This is the main beam of one fork of a pallet truck, two per truck, 400 a year. Lengths run from its welded joint at the heel, heights from the floor.

- The pallet lies on top, at height 100. It puts 7.4 kN on this fork, spread over 1,200 mm.
- A linkage works inside. It needs 150 mm of clear width, and its top reaches height 93.
- Two 20 mm pins cross the beam at (35, 37) and (581, 75), in blocks and lugs welded inside. They go in from the far side. The linkage pushes the second pin toward the heel with 30 kN.
- The first pin's keeper has two M5 screws on the near side, at (20, 59.5) and (31, 59.5). That pin must also be driven out from the near side.
- At 1,030 a tapering tip is welded on. Its lower edge is at height 64, and it ends at 1,185.
- The fork may be 170 mm wide. It sinks 10 mm below this position and must not touch the floor.

A channel open at the bottom carries the pallet and takes the linkage from below. It is bent from one laser-cut blank of 5 mm S355: 160 wide, 150 inside, with the top's underside at 95.

The walls are 82 deep at the heel, step up in two stages, and taper to 36 at the tip. Their lowest edge is at 18, so 8 mm remains when the fork sinks. The hardest-worked section lies just on the heel side of the second pin. The load beyond it gives 6.1 N/mm × 650² / 2 = 1.3 kN·m, and the pin's 30 kN, 9 mm below the section's centroid, adds 0.3. On 10,200 mm³ and 1,370 mm² that makes about 180 MPa.

Holes of 21 in the far wall let the pins pass without bearing on thin sheet. The second pin's hole ends 4.5 mm from the bend, less than the two thicknesses that keep a hole round, so it is bored after bending. In the near wall a slot of 21 × 11 admits a key to the keeper's screws, and a hole of 14 a drift. The top also has a window of 131 × 80. All cut edges, inside and out and round the openings, are brushed to R0.4.

The part in CadQuery (millimetres):

```python
"""Fork. x runs from heel to tip, with the welded joint at x = 50, so it is 50 more than the brief's lengths; z is the height from the floor, and +y the far side. CRANK is the first pin, ARM the second."""

import cadquery as cq

EDGE_R = 0.4
FORK_TOP = 100
FORK_W = 160
FORK_T = 5  # cold-forming S355, bent with an inner radius of one thickness
FORK_UNDER, FORK_IN = FORK_TOP - FORK_T, FORK_W / 2 - FORK_T
HEEL_X, HEEL_T = 35, 15
FORK_ROOT = HEEL_X + HEEL_T
TAPER_X = 1080
FORK_L = TAPER_X - FORK_ROOT
FORK_WALL = [(FORK_ROOT, 18), (414, 18), (414, 21), (452, 21), (464, 31), (TAPER_X, 64)]  # lower edge of the walls
WALL_BENDS = [(452, 21, 8), (464, 31, 4)]  # x, z, radius
WINDOW_X, WINDOW = 810.5, (131, 80)
KEEPER_SLOT, DRIFT_HOLE = (21, 11), 14
CRANK = (85, 37)
ARM = (631, 75)
PIN = 20
KEEPER_HOLES = [(-15, 22.5), (-4, 22.5)]

# the bent sheet: a channel, open below
inside = (
    cq.Workplane("XY", origin=(FORK_ROOT, 0, 0))
    .box(FORK_L, 2 * FORK_IN, FORK_UNDER, centered=(False, True, False))
    .edges("|X and >Z")
    .fillet(FORK_T)
)
part = (
    cq.Workplane("XY", origin=(FORK_ROOT, 0, 0))
    .box(FORK_L, FORK_W, FORK_TOP, centered=(False, True, False))
    .edges("|X and >Z")
    .fillet(2 * FORK_T)
    .cut(inside)
)

# side view of the walls
side = (
    cq.Workplane("XZ")
    .polyline([*FORK_WALL, (TAPER_X, FORK_TOP + 1), (FORK_ROOT, FORK_TOP + 1)])
    .close()
    .extrude(FORK_W, both=True)
)
for x, z, radius in WALL_BENDS:
    side = side.edges(cq.selectors.NearestToPointSelector((x, 0, z))).fillet(radius)
part = part.intersect(side)

window = (
    cq.Workplane("XY", origin=(WINDOW_X, 0, FORK_UNDER))
    .rect(*WINDOW)
    .extrude(FORK_T)
    .edges("|Z")
    .fillet(3)
)
part = part.cut(window)

# the near wall lets a key at the keeper's screws and a drift at the crank pin
slot_x = CRANK[0] + (KEEPER_HOLES[0][0] + KEEPER_HOLES[1][0]) / 2
slot_z = CRANK[1] + KEEPER_HOLES[0][1]
keeper_slot = (
    cq.Workplane("XZ", origin=(slot_x, -FORK_IN, slot_z))
    .rect(*KEEPER_SLOT)
    .extrude(FORK_T)
    .edges("|Y")
    .fillet(2)
)
drift_hole = (
    cq.Workplane("XZ", origin=(0, -FORK_IN, 0))
    .moveTo(*CRANK)
    .circle(DRIFT_HOLE / 2)
    .extrude(FORK_T)
)
part = part.cut(keeper_slot).cut(drift_hole)

# both pivot pins go in through the far wall
pin_holes = (
    cq.Workplane("XZ", origin=(0, FORK_W / 2, 0))
    .pushPoints([CRANK, ARM])
    .circle((PIN + 1) / 2)
    .extrude(FORK_T)
)
part = part.cut(pin_holes)

# round the cut edges on both faces of the sheet: all but those through its thickness and along its bends
part = (
    part.edges()
    .filter(lambda e: all(abs(e.Length() - length) > 0.01 for length in (FORK_T, FORK_L)))
    .fillet(EDGE_R)
)

result = part
```
